- Rear bearing of a chain hoist's load wheel, pressed into an aluminium housing.
- Journal: hardened and ground steel, 44.95 mm across, to run with about 0.05 mm of play.
- Housing seat: 51 mm bore, 10 mm deep to its shoulder. A shaft seal sits directly behind, so nothing may stand proud.
- Load: up to 8.9 kN while the hoist holds its rated load.
- Motion: slow part-turns by hand; no one will oil it in service.
- Quantity: 3,000 a year.

Journal and seat leave a 3 mm wall, so what remains to choose is the material, the length and the allowances. With no oiling in service and slow turning, sintered bronze filled with oil is the natural choice. It is turned from cored bar as a plain ring.

I use the seat's whole depth of 10 mm. Chamfers of 0.5 mm on the outside of both ends ease pressing, and the bore bears on its full length: 8,900 / (45 × 10) = 20 MPa. That is high for continuous running but acceptable for a few slow part-turns.

The ring is turned 0.08 mm over size outside, to grip the housing. The bore is made 0.08 mm over size as well, 45.08 mm, because it closes up as the bush goes in. It should end at 45.00, which gives the 0.05 mm of play.

CAD program (OpenSCAD, mm):

```openscad
// Large bush.

$fn = 180;

LARGE_BUSH = [45, 51, 10];
BUSH_TIGHT = 0.08;  // the turned bushes are so much over size, outside and inside, and close up as they are pressed in

module bush(d, outer, length) {
    tube(d + BUSH_TIGHT, outer + BUSH_TIGHT, length, 0.5);
}

module tube(d, outer, length, edge) {
    rotate_extrude()
        polygon([
            [d / 2, 0],
            [outer / 2 - edge, 0],
            [outer / 2, edge],
            [outer / 2, length - edge],
            [outer / 2 - edge, length],
            [d / 2, length]
        ]);
}

bush(LARGE_BUSH[0], LARGE_BUSH[1], LARGE_BUSH[2]);
```
